Hinge pin wanted for a small sprung gate that opens up to 60 times a minute.

The pin passes through a sheet fork, 35.8 mm over its outsides, and through the gate's two ears between the fork's sides. All holes are 7 H8. A torsion spring of 7.8 mm inside diameter sits round the middle.

It is kept in place by an M5 nut, 4.7 mm high, over a spring washer of 1.6 mm and a plain washer of 1 mm with a 5.3 mm hole. The nut is tightened to 3 N m. That must not squeeze the fork, or the gate will bind.

The load is only the gate's spring, about 0.06 N m with the gate shut and 0.12 N m with it open, and the tap of each nut. The pin goes in from one side with a screwdriver and spanner, and must come out again for cleaning.

The danger is the nut pinching the fork, so the nut must tighten on the pin itself. The shank is 36.6 mm long, 0.8 mm more than the fork, and ends in a shoulder. The plain washer lands there and leaves the fork its end play.

At 3 N m the M5 thread pulls 3/(0.2 × 0.005) = 3,000 N. Between the 6.92 mm shank and the washer's 5.3 mm hole lie about 15 mm², so the shoulder carries about 200 MPa. C45 bears that with room to spare.

The shank is 6.92 h8, free in the 7 H8 holes and inside the spring. The threaded end is 9 mm long, for 7.3 mm of washers and nut. A head of 10 × 3 mm stops the other end, with a slot 1.2 mm wide to hold it while the nut is turned. The pin is turned from bar, the slot milled, and the whole blackened.

CAD program (FreeCAD, mm):

```python
"""Gate pin."""

import FreeCAD as App
import Part
from FreeCAD import Vector

LEAD_IN = 0.5
GATE_BRACKET_W = 35.8
PIN_D, PIN_HEAD_D, PIN_HEAD_T, PIN_SLOT_W, PIN_SLOT_DEPTH = 6.92, 10, 3, 1.2, 1.5
PIN_THREAD = 5
PIN_THREAD_L = 9
PIN_PLAY = 0.8  # the nut, at 3 N m, draws the washer onto the pin's shoulder and never onto the fork
PIN_SHANK_L = GATE_BRACKET_W + PIN_PLAY

head = Part.makeCylinder(PIN_HEAD_D / 2, PIN_HEAD_T, Vector(0, 0, -PIN_HEAD_T))
shank = Part.makeCylinder(PIN_D / 2, PIN_SHANK_L)
thread = Part.makeCylinder(PIN_THREAD / 2, PIN_THREAD_L, Vector(0, 0, PIN_SHANK_L))
pin = head.multiFuse([shank, thread]).removeSplitter()

ends = [
    e
    for e in pin.Edges
    if abs(e.CenterOfMass.z + PIN_HEAD_T) < 1e-4
    or abs(e.CenterOfMass.z - PIN_SHANK_L - PIN_THREAD_L) < 1e-4
]
pin = pin.makeChamfer(LEAD_IN, ends)

# screwdriver slot, run out past the head on both sides
slot_l = PIN_HEAD_D + 2
slot = Part.makeBox(
    slot_l,
    PIN_SLOT_W,
    PIN_SLOT_DEPTH + 1,
    Vector(-slot_l / 2, -PIN_SLOT_W / 2, -PIN_HEAD_T - 1),
)

result = pin.cut(slot)
Part.show(result)
```
